A drone lands on its battery. I need a skid that lies flat under the pack and takes the scuffing of concrete and gravel.

The pack is 38 mm wide and 78 mm long, with corners of 2 mm radius. Two hook-and-loop straps, 15 mm wide and 1.5 mm thick, go round pack and skid together; their centres are 24 mm ahead of the pack's middle and 25 mm behind it. The straps are the only fixing, and the skid must not slip out of them lengthwise. They should still run straight up the pack's sides.

The pack is changed after every flight, so the skid gets handled a lot. The whole aircraft weighs about 0.7 kg. Keep the skid light, and no thicker than 2 mm, since it adds to the height. 150 a year.

Lying flat on the pack, the skid is hardly bent, only rubbed and pressed. Phenolic laminate, 1.5 mm thick, is hard, light and does not conduct beside a battery. It is brittle, which matters little while the pack backs it.

It is as long as the pack, 78 mm, and 41 mm wide, so a lip of 1.5 mm stands out on each side and meets stones before the pack's edge does.

At each strap the lip is notched, 18 mm long and 1.5 mm deep. There the skid is exactly as wide as the pack, so the strap runs straight up, and the ends of the notch stop the skid from slipping lengthwise.

The straps pass under the skid and stand 1.5 mm below it, so on flat concrete they take the scuffing and the skid stays clear. A skid of 2 mm at most has no depth to sink them in. Treat them as wear parts: look at both at each change of pack, and replace a frayed one before the next flight. A skid 3.5 mm thick would spare them: grooves 2 mm deep would keep the straps 0.5 mm clear of flat ground and leave 1.5 mm of sheet above them. It would weigh about 5 g more, but raise the aircraft by only 0.5 mm, since skid and strap together already take 3 mm. Whether the limit of 2 mm may give way to that is for the lead engineer to choose.

The sheet has no windows, and weighs about 6.5 g. Four windows of 26 x 12 mm would save 2.5 g on an aircraft of 0.7 kg. But in a sheet only 1.5 mm thick, a round stone up to 25 mm across can reach the pack through a window 12 mm wide, and a sharp one can pierce a cell and set it on fire.

Notches and outline are routed with one cutter, so every inside corner is rounded.

The part in build123d (millimetres):

```python
"""Battery guard. A skid under the pack, kept in place by a notch for each strap."""

from build123d import *

PLAY = 0.1  # keeps the notches' corner radius under half the width of the rectangles that cut them
PACK_W = 38
PACK_L = 78
PACK_R = 2
PACK_Y = 24  # the pack's middle, and the part's origin; like STRAP_Y it counts from the front strap's centre toward the tail, +y
STRAP_W = 15
STRAP_Y = (0, 49)
GUARD_T, GUARD_LIP = 1.5, 1.5

with BuildPart() as guard:
    with BuildSketch():
        RectangleRounded(PACK_W + 2 * GUARD_LIP, PACK_L, PACK_R)  # without windows, which would let stones reach the pack
        with Locations([(hand * (PACK_W / 2 + GUARD_LIP), y - PACK_Y) for hand in (1, -1) for y in STRAP_Y]):
            RectangleRounded(2 * GUARD_LIP, STRAP_W + 2 * GUARD_LIP, GUARD_LIP - PLAY, mode=Mode.SUBTRACT)
    extrude(amount=GUARD_T)

result = guard.part
```
